- Right outer wing of a 7.5 kg drone that cruises at 19 m/s; 1,000 a year.
- Datum: root leading edge on the chord plane; x from the aircraft's centre, y forward, z up.
- Root rib at x = 153: chord 321 mm, 30 mm above and 8.5 mm below the chord.
- Spars: 16 mm tube at y = -70, z = 8 to x = 540, then 13.9 mm to x = 880; 14 mm tube at y = -210, z = 5 to x = 460.
- Two 2 mm boom hangers on the spars, at x = 418 and 442.
- Aileron, 466 mm long: hinge line through (696, -242, 4), swept 3.5° forward; three 3 mm hinge legs, 20 mm deep. Its servo, 29 x 13 x 31 mm, sits 62 mm ahead.
- A 4 mm air probe at x = 655, drooped 12°. Its hose runs over the main spar to an airspeed sensor, 24 x 16 x 10 mm, at x = 655, y = -104.
- Leads come from a 44 x 12 mm plug in the root rib at y = -145, z = 8, and run to a socket between the boom hangers at y = -145, to the servo and to the sensor. A 2.5 mm static hose for the sensor enters at y = -114, z = 8.
- Leads go in before a separate lower cover is glued on.
- Lift 94 N at 3 g. Tip within x = 1,050; at least 0.22 m² of area.

Spars, hangers and leads must all go in before the cover, so their grooves and pockets open downward. The wing is one foam moulding, hollow from below, with an unbroken upper surface.

The chord tapers from 321 mm to 255 mm at x = 950, and a rounded tip ends at 1,050. That gives about 0.25 m² with the aileron. The tip also rises 22 mm.

The tubes carry the bending as far as x = 880, so up to there the foam mainly holds the shape. The last 170 mm is foam alone and carries its own lift, about 15 N at 3 g, or 1.2 N m at the tube's end. The upper skin is 3.8 mm over the cells. Foam webs 4 mm thick stand beside the spars, and ribs 5 to 6 mm thick divide the cells, two of them at the boom hangers. Grooves from below end in the round of each tube, so the spars drop in and are glued along their length.

The aileron's bay leaves 1.5 mm at each end and 1.6 mm ahead of the hinge line. Hinge and probe holes lie across the mould's draw, so they are drilled afterwards.

The model, in build123d:

```python
"""Right wing."""

import math
from functools import cache
from build123d import *

ADD, CUT, KEEP = Mode.ADD, Mode.SUBTRACT, Mode.INTERSECT
FOOT = (Align.CENTER, Align.CENTER, Align.MIN)
X = Vector(1, 0, 0)
Y = Vector(0, 1, 0)
PLAN = Plane.XY
SIDE = Plane.YZ
SIDES = (1, -1)  # right, left
GLUE = 0.1  # play of a glued seat
WING_UP, WING_LOW, EDGE = 0.092, 0.025, 3.4  # depth above and below the chord as parts of it; trailing edge
JOINT_X, RIB_W = 140, 13
ROOT_X = JOINT_X + RIB_W
WING_ROWS = [(ROOT_X, 0, -321, 0), (950, -20, -275, 0)]
TIP_ROWS = [WING_ROWS[-1], (975, -23, -274, 1), (995, -31, -275, 3), (1012, -45, -278, 6), (1026, -67, -282, 10),
            (1036, -98, -286, 14), (1043, -140, -289, 18), (1048, -190, -292, 21), (1050, -240, -293, 22)]
SPARS = [(-70, 8, 16, 540), (-210, 5, 14, 460)]  # y, z, diameter and outer end of the spar tubes
TUBE_WALL = 1
OUTER_SPAR_XS = (480, 880)
COVER = [(ROOT_X - 1, -10), (950, -30), (985, -46), (985, -190), (945, -206), (455, -236), (455, -262), (ROOT_X - 1, -275)]
RIB_XS = [(0, 160), (283, 288), (413, 419), (441, 447), (566, 571), (693, 698), (790, 795), (882, 887)]  # foam ribs between the cells
SERVO_BLOCK, CELL_LAND, SPAR_WEB = (675, 733, -400, -143), 4, 4
CELL_SKIN, LIGHT_SKIN = 3.8, 3.5  # skin over the cells: of the wing; of its lower cover
PLUG_Y = -145
PLUG = (44, 12, 14)
PITOT_AT = (655, 3, 0.5)
PITOT_D = 4
PITOT_DROOP = 12
PITOT_BOSS = (14, -34)
PITOT_X = PITOT_AT[0]
HOSE_Z = 17
SENSOR_Y = -104
SENSOR_LID = (40, 36)
AIR_Y = -114
HINGE_GAP = 1.6
END_GAP = 1.5
AILERON_AT, AILERON_SWEEP, AILERON_HALF, AILERON_HINGES = (696, -242, 4), 3.5, 233, (-195, 40, 195)
HINGE_D, HINGE_LEGS = 3, (20, 15)  # pinned point hinges
SERVO_Y = 62
SERVO_Z = -2
SERVO_T = 13
SERVO_LEAD = (4, 17, 0)
SERVO_COVER = (-15, 34, -21, 30)
SERVO_PLUG, SERVO_PLUG_AT, SERVO_BAY_Y = (8, 4, 11), (-9.5, 0, 2.4), -18  # each servo plugs in beside itself, under its cover
BOOM_X = 430
BEAM_W = 22
HANGER_T = 2
HANGER_EAR = 3


def tan(degrees):
    return math.tan(math.radians(degrees))


def at(origin, z_dir, x_dir=None):
    return Location(Plane(Vector(origin), x_dir=x_dir, z_dir=z_dir))


def point(place, *xyz):
    return (place * Pos(*xyz)).position


def way(place, direction):
    return point(place, *direction) - place.position


def along(rows, first):
    """The row at that value of the first column, on fair curves that never overshoot the given rows."""
    steps = [b[0] - a[0] for a, b in zip(rows, rows[1:])]
    rates = [[(v - u) / h for u, v in zip(a, b)] for a, b, h in zip(rows, rows[1:], steps)]
    inner = [[2 * p * q / (p + q) if p * q > 0 else 0 for p, q in zip(a, b)] for a, b in zip(rates, rates[1:])]
    slopes = [rates[0], *inner, rates[-1]]
    k = min(max(sum((first - row[0]) * steps[0] >= 0 for row in rows) - 1, 0), len(steps) - 1)
    t, h = (first - rows[k][0]) / steps[k], steps[k]
    return [(1 + 2 * t) * (1 - t) ** 2 * a + t * (1 - t) ** 2 * h * p + t * t * (3 - 2 * t) * b + t * t * (t - 1) * h * q
            for a, b, p, q in zip(rows[k], rows[k + 1], slopes[k], slopes[k + 1])]


def faired(rows):
    """The rows, with one more between each two."""
    numbered = [(k, *row) for k, row in enumerate(rows)]
    return [along(numbered, k / 2)[1:] for k in range(2 * len(rows) - 1)]


def outline(*corners):
    """A sketch through corners (u, v) or (u, v, radius)."""
    area = sum(a[0] * b[1] - a[1] * b[0] for a, b in zip(corners, corners[1:] + corners[:1]))
    with BuildSketch() as sketch:
        Polygon(*[tuple(c[:2]) for c in (corners if area > 0 else corners[::-1])], align=None)
        for u, v, radius in (c for c in corners if len(c) == 3):
            fillet(sketch.vertices().sort_by_distance((u, v, 0))[0], radius)
    return sketch.sketch


def oblong(u0, u1, v0, v1, radius=0):
    return outline(*[c + (radius,) * bool(radius) for c in ((u0, v0), (u1, v0), (u1, v1), (u0, v1))])


def centred(width, length, radius=0):
    return oblong(-width / 2, width / 2, -length / 2, length / 2, radius)


def prism(sketch, plane, start, end, mode=ADD, draft=0):
    """Extrudes a sketch on a plane from one height to another; with draft it narrows on the way."""
    sense = math.copysign(1, end - start)
    for face in (plane.offset(start) * sketch).faces():
        extrude(face if face.normal_at().dot(plane.z_dir) * sense > 0 else -face, abs(end - start), taper=draft, mode=mode)


def block(x0, x1, y0, y1, z0, z1, mode=ADD):
    with Locations(((x0 + x1) / 2, (y0 + y1) / 2, (z0 + z1) / 2)):
        Box(abs(x1 - x0), abs(y1 - y0), abs(z1 - z0), mode=mode)


def peg(start, direction, d, length, mode=ADD, draft=0):
    """A round boss, or with CUT a hole; with draft it narrows on the way."""
    with Locations(at(start, direction)):
        if draft:
            Cone(d / 2, d / 2 - length * tan(draft), length, align=FOOT, mode=mode)
        else:
            Cylinder(d / 2, length, align=FOOT, mode=mode)


def drill(holes):
    """Drills holes (start, direction, diameter, depth), each ending in the drill's point."""
    with BuildPart() as bits:
        for start, direction, d, depth in holes:
            section = outline((0, 0), (d / 2, 0), (d / 2, depth), (0, depth + 0.3 * d))
            revolve(at(start, direction) * (Plane.XZ * section), Axis(start, direction))
    add(bits.part, mode=CUT)


def lofted(section, *runs):
    """One solid, lofted through each run of rows."""
    with BuildPart() as solid:
        for rows in runs:
            loft([section(*row) for row in rows])
    return solid.part


def ordinate(t, depth, edge=EDGE):
    """Height of an aerofoil's surface over the chord at the part t of it (NACA four-digit thickness)."""
    return depth * (2.969 * math.sqrt(t) - 1.26 * t - 3.516 * t ** 2 + 2.843 * t ** 3 - 1.036 * t ** 4) + edge / 2 * t


def foil(lead, trail, up, low, rise=0, edge=EDGE):
    """An aerofoil in (y, z); without low, only what lies above the chord."""
    parts = [(k / 10) ** 2 for k in range(11)]
    upper = [Vector(lead + (trail - lead) * t, rise + ordinate(t, up, edge)) for t in parts]
    lower = [Vector(lead + (trail - lead) * t, rise - (ordinate(t, low, edge) if low else 0)) for t in parts]
    under = Edge.make_spline(lower, parameters=list(range(11))) if low else Edge.make_line(lower[0], lower[-1])
    return Face(Wire([Edge.make_spline(upper, parameters=list(range(11))), under, Edge.make_line(upper[-1], lower[-1])]))


def band(lead, trail, up, low, front, back, inset):
    """The stretch of an aerofoil from front to back, thinner by inset above and below."""
    ys = [front + (back - front) * (k / 10) ** 1.6 for k in range(11)]
    upper, lower = ([Vector(y, sense * (ordinate((y - lead) / (trail - lead), depth) - inset)) for y in ys]
                    for sense, depth in ((1, up), (-1, low)))
    return Face(Wire([Edge.make_spline(upper), Edge.make_line(upper[-1], lower[-1]),
                      Edge.make_spline(lower), Edge.make_line(upper[0], lower[0])]))


def wing_shape(lead, trail):
    return lead, trail, WING_UP * (lead - trail), WING_LOW * (lead - trail)


@cache
def wing_skin():
    return lofted(lambda x, lead, trail, rise: SIDE.offset(x) * foil(*wing_shape(lead, trail), rise), WING_ROWS, faired(TIP_ROWS))


AILERON = Pos(AILERON_AT) * Rot(0, 0, AILERON_SWEEP)
SERVO = Pos(0, SERVO_Y, SERVO_Z)
PITOT_WAY = Vector(0, -1, tan(PITOT_DROOP)).normalized()


@cache
def servo_pocket():
    """Room for a servo, its arm, its plug and its cover, in the surface's frame."""
    top, seat = SERVO_T / 2, -SERVO_T / 2
    with BuildPart() as pocket:
        block(-4, 29 + GLUE, -7.5 - GLUE, 21.5 + GLUE, -30, top)
        block(8.8, 11.2, -13.2, 27.2, -30, top)
        block(SERVO_PLUG_AT[0] - SERVO_PLUG[1] / 2 - GLUE, 4, SERVO_BAY_Y, 21.5 + GLUE, -30, top)
        x0, x1, y0, y1 = SERVO_COVER
        prism(oblong(x0 - 0.2, x1 + 0.2, y0 - 0.2, y1 + 0.2, 3), PLAN, -30, seat)
    return SERVO * pocket.part


def hinge_holes(frame, hinges, sense):
    """Holes for the hinges' legs: sense 1 in the fixed part, -1 in the surface."""
    return [(point(frame, x, 0, 0), way(frame, sense * Y), HINGE_D, HINGE_LEGS[sense < 0] + 0.5) for x in hinges]


def drilled(moulding, holes):
    with BuildPart() as piece:
        add(moulding)
        drill(holes)
    return piece.part


HANGER_XS = [BOOM_X + s * (BEAM_W + HANGER_T) / 2 for s in SIDES]


def spar_groove(y, d, z, start, end):
    """A groove from below that ends in the round of a tube."""
    prism(outline((y - d / 2, -15), (y + d / 2, -15), (y + d / 2, z), (y - d / 2, z)), SIDE, start, end, CUT)
    peg((start, y, z), X, d, end - start, CUT)


def wing_cells(below):
    """The cells between the ribs and spar webs: under the upper skin, or with below over the skin of the cover."""
    def section(x, lead, trail, rise):
        *_, up, low = wing_shape(lead, trail)
        return SIDE.offset(x) * Pos(0, rise) * band(lead, trail, up, low if below else 40, lead - 11, trail + 36, LIGHT_SKIN if below else CELL_SKIN)

    with BuildSketch() as plan:
        offset(outline(*COVER), -CELL_LAND, kind=Kind.INTERSECTION)
        for (y, _, d, _), end in zip(SPARS, (RIB_XS[-1][1], SPARS[1][3] + CELL_LAND)):
            add(oblong(0, end, y - d / 2 - SPAR_WEB, y + d / 2 + SPAR_WEB), mode=CUT)
        for x0, x1 in RIB_XS:
            add(oblong(x0, x1, -400, 50), mode=CUT)
        add(oblong(*SERVO_BLOCK), mode=CUT)
        if below:
            add(Pos(PITOT_X, SENSOR_Y) * centred(SENSOR_LID[0] + 8, SENSOR_LID[1] + 10), mode=CUT)
            for x0, x1 in ((RIB_XS[2][0], RIB_XS[3][1]), (COVER[4][0], 1100)):  # over the boom, and where the tip rises
                add(oblong(x0, x1, -400, 50), mode=CUT)
        else:
            add(oblong(PITOT_X - PITOT_BOSS[0] / 2, PITOT_X + PITOT_BOSS[0] / 2, PITOT_BOSS[1], 0), mode=CUT)
    with BuildPart() as columns:
        prism(plan.sketch, PLAN, -10 if below else -1, 40)
    with BuildPart() as cells:
        add(lofted(section, WING_ROWS) if below else lofted(section, WING_ROWS, TIP_ROWS[:3]))
        add(columns.part, mode=KEEP)
    return cells.part


@cache
def wing_moulding():
    main_y, main_z, main_d, main_end = SPARS[0]
    lead = point(AILERON * SERVO, *SERVO_LEAD)
    with BuildPart() as wing:
        add(wing_skin())
        prism(oblong(-AILERON_HALF - END_GAP, AILERON_HALF + END_GAP, -120, HINGE_GAP), Plane(AILERON), -30, 30, CUT)
        prism(outline(*COVER), PLAN, -20, 0, CUT)
        add(wing_cells(False), mode=CUT)
        for y, z, d, end in SPARS:
            spar_groove(y, d + GLUE, z, ROOT_X - 1, end + GLUE)
            for x in HANGER_XS:  # ears of the boom hangers
                spar_groove(y, d + 2 * HANGER_EAR + 0.6, z, x - HANGER_T / 2 - GLUE, x + HANGER_T / 2 + GLUE)
        spar_groove(main_y, main_d - 2 * TUBE_WALL, main_z, main_end, OUTER_SPAR_XS[1] + 2)
        # Ways: for the cables to the boom and on to servo and sensor, for the static hose, and for the probe's hose over the spar
        block(ROOT_X - 1, RIB_XS[2][1] + 2, PLUG_Y - PLUG[0] / 2 - 2, AIR_Y + 3, -5, 17, CUT)
        for y, half in ((PLUG_Y, 6), (AIR_Y, 3)):
            block(BOOM_X, RIB_XS[4][1] + 2, y - half, y + half, -5, 12, CUT)
        block(SERVO_BLOCK[0] - 2, lead.X - 6, lead.Y - 6, lead.Y + 4, -5, 8, CUT)
        block(PITOT_X - 3, PITOT_X + 3, main_y - 16, main_y + 16, -5, HOSE_Z + 2, CUT)
        add(AILERON * servo_pocket(), mode=CUT)
    return wing.part


WING_HOLES = [*hinge_holes(AILERON, AILERON_HINGES, 1), (Vector(PITOT_AT) + PITOT_WAY * 13, PITOT_WAY, PITOT_D + GLUE, 28)]


@cache
def make_right_wing():
    return drilled(wing_moulding(), WING_HOLES)


result = make_right_wing()
```
